- Where: between the two 4 mm side plates of a sweeper's frame, on the common axis of the pins that carry its side brush arms.
- Side plates: inner faces 740 mm apart.
- Pins: one is welded into each plate. Its 20.6 mm spigot reaches 24 mm inward from the plate's inner face.
- Load: a post caught by a brush pushes with 300 N, 208 mm outboard of the plate. That is 62 N m on one pin, square to the plate.
- Room: a sheet-metal wall stands 28 mm behind the axis.
- Surroundings: wet grit, thrown up by the front wheel.
- Quantity: 200 a year.

A 4 mm plate is weak against a moment square to its face. A tube from plate to plate, round both spigots, carries that moment across to the other side. It is set between the plates before the pins, which then go in from outside, through the plates: once welded in, the spigots leave only 692 mm between their ends.

Drawn seamless tube of 25 x 2 mm is a stock size, and its 21 mm bore takes the spigot with 0.2 mm a side and no machining. Ordinary welded tube won't do, as the bead along its inside can fill that gap. The section modulus is 770 mm³, so 62 N m gives 81 MPa, and plain S235 is enough. The outside leaves 15 mm to the wall behind.

The piece is therefore one square saw cut at each end, 740 mm apart. The length matters most, as the tube must fit closely between the plates that it is welded to. It is coated with the frame.

CAD program (CadQuery, mm):

```python
"""Pivot brace. z runs along the pins' axis, from one side plate's inner face at z = 0 to the other's."""

import cadquery as cq

FRAME_X = 370
HOOP_D = 25
HOOP_WALL = 2


def make_ring(bore, outside, width):
    """Washers and plain tubes."""
    return cq.Workplane("XY").circle(outside / 2).circle(bore / 2).extrude(width)


result = make_ring(HOOP_D - 2 * HOOP_WALL, HOOP_D, 2 * FRAME_X)
```
